The base motor of a welding robot stands upright above its gearbox. This part carries the motor in the cast-iron turret and keeps gearbox grease away from it. All heights are measured downward from the motor's mounting face.

- Motor: 5.6 kg, pilot Ø95 × 3 mm, four Ø9 holes on a 115 mm circle in a 10 mm flange, peak torque 9.5 N m.
- A gear hub of Ø30 on the motor shaft passes through the middle, from 5 mm down, at up to 5,000 rpm.
- Turret: bore Ø132 down to 13 mm, then Ø160. The step between them faces down and has six blind M5 threads, 7 mm deep, on a 147 mm circle.
- The gearbox's rear face lies at 25 mm. Keep 2 mm free for grease.
- Fitted from below, before the gearbox.
- 1,500 a year.

Everything here is concentric, so the part is a turned disc. C45 gives the motor screws steel threads and expands much like the iron round it.

The spigot is Ø131.9, 0.1 mm under its bore, and the rim Ø159.5. The disc is 23 mm thick, which leaves the 2 mm for grease.

Grease has three ways up, and each is closed:
- Round the hub: a seat Ø47 × 7, open to the gearbox, takes a 30 × 47 × 7 lip seal.
- Round the spigot: a groove 2.7 mm wide leaves 1.62 mm for a 2 mm O-ring, a squeeze of 19%.
- Through the screw holes: the four M8 motor threads are blind. They are drilled 15 mm deep, so 8 mm of steel remains. The six M5 holes pass through the rim, but end in the turret's blind threads.

The motor's pilot sits in a Ø95 recess 4 mm deep, 1 mm more than the pilot, so the flange face seats first. Six M5 screws go up from below, with their heads sunk 5 mm so that none stands into the grease gap.

The part in FreeCAD (millimetres):

```python
"""J1 motor flange."""

import math
import FreeCAD as App
import Part
from FreeCAD import Vector


def polar(radius, angle):
    return radius * math.cos(math.radians(angle)), radius * math.sin(math.radians(angle))


def ring(pcd, count, start=0):
    return tuple(polar(pcd / 2, start + 360 * k / count) for k in range(count))


FIT = 0.04
LEAD = 0.5
PITCH = {3: 0.5, 4: 0.7, 5: 0.8, 6: 1, 8: 1.25, 10: 1.5, 12: 1.75, 16: 2, 20: 1.5, 48: 2}
CLEAR = {3: 3.4, 4: 4.5, 5: 5.5, 6: 6.6, 8: 9, 10: 11, 12: 13.5, 16: 18}
SINK = {3: 6.5, 4: 8, 5: 9.5, 6: 11, 12: 20}
J1_MOTOR = dict(pilot=95, pcd=115, flange=10)
MOTOR_PILOT = 3
BIG_CYCLOID = dict(pilot=160, back=21, motor=46, seal=47)
SEAL_WIDTH = 7
GREASE_GAP = 2
O_RING_WIDE = 2.7
O_RING_DEEP = 1.6
O_RING_AT = -6
J1_FLANGE_D, J1_FLANGE_STEP, J1_FLANGE_PLAY = 132, 13, 0.1
MOTOR_WALL = BIG_CYCLOID["motor"] - BIG_CYCLOID["back"] - GREASE_GAP  # between grease and motor; its screw holes are blind
J1_FLANGE_BOLTS = dict(points=ring(147, 6, 30), d=5)
J1_MOTOR_BOLTS = dict(points=ring(J1_MOTOR["pcd"], 4, 45), d=8, length=20, grip=J1_MOTOR["flange"])


def chamfered(section):
    """The corners of a turned section with their chamfers cut."""
    points = []
    for k, (r, z, *size) in enumerate(section):
        for other in (section[k - 1], section[(k + 1) % len(section)]) if size else ():
            part = size[0] / math.hypot(other[0] - r, other[1] - z)
            points.append((r + (other[0] - r) * part, z + (other[1] - z) * part))
        if not size:
            points.append((r, z))
    return points


def turned(section):
    points = [Vector(r, 0, z) for r, z in chamfered(section)]
    half = Part.Face(Part.makePolygon(points + points[:1]))
    return half.revolve(Vector(0, 0, 0), Vector(0, 0, 1), 360)


def rods(z, d, height, points):
    return [Part.makeCylinder(d / 2, abs(height), Vector(x, y, z + min(height, 0))) for x, y in points]


def screw_holes(z, d, depth, points, sunk=0):
    cutters = rods(z, CLEAR[d], depth, points)
    if sunk:
        cutters += rods(z, SINK[d], sunk, points)
    return cutters


def o_ring_groove(seat):
    floor = (seat - FIT) / 2 - O_RING_DEEP
    base = Vector(0, 0, O_RING_AT - O_RING_WIDE / 2)
    return Part.makeCylinder(seat / 2 + 1, O_RING_WIDE, base).cut(Part.makeCylinder(floor, O_RING_WIDE, base))


def depths(bolts):
    """How deep a hole is tapped, and how deep it is drilled."""
    pitch = PITCH[bolts["d"]]
    tapped = math.ceil(bolts["length"] - bolts["grip"] + 1.5 * pitch)
    return tapped, tapped + math.ceil(2 * pitch)


def tap(bolts):
    tapped, drilled = depths(bolts)
    return rods(0, bolts["d"], -tapped, bolts["points"]) + rods(0, tap_drill(bolts), -drilled, bolts["points"])


def tap_drill(bolts):
    return round(bolts["d"] - PITCH[bolts["d"]] + 0.01, 1)


def j1_flange_section():
    thick, rim, spigot = MOTOR_WALL, BIG_CYCLOID["pilot"] / 2 - 0.25, (J1_FLANGE_D - J1_FLANGE_PLAY) / 2
    pilot, seal = J1_MOTOR["pilot"] / 2, BIG_CYCLOID["seal"] / 2
    return ((pilot, 0, LEAD), (spigot, 0, 1), (spigot, -J1_FLANGE_STEP),
            (rim, -J1_FLANGE_STEP, 1), (rim, -thick, LEAD), (seal, -thick, LEAD),
            (seal, SEAL_WIDTH - thick), (20, SEAL_WIDTH - thick), (20, -MOTOR_PILOT - 1), (pilot, -MOTOR_PILOT - 1))


flange = turned(j1_flange_section())
flange = flange.cut(o_ring_groove(J1_FLANGE_D))
for cutter in tap(J1_MOTOR_BOLTS):
    flange = flange.cut(cutter)
for cutter in screw_holes(-MOTOR_WALL, J1_FLANGE_BOLTS["d"], 10, J1_FLANGE_BOLTS["points"], 5):
    flange = flange.cut(cutter)

result = flange.removeSplitter()
Part.show(result)
```
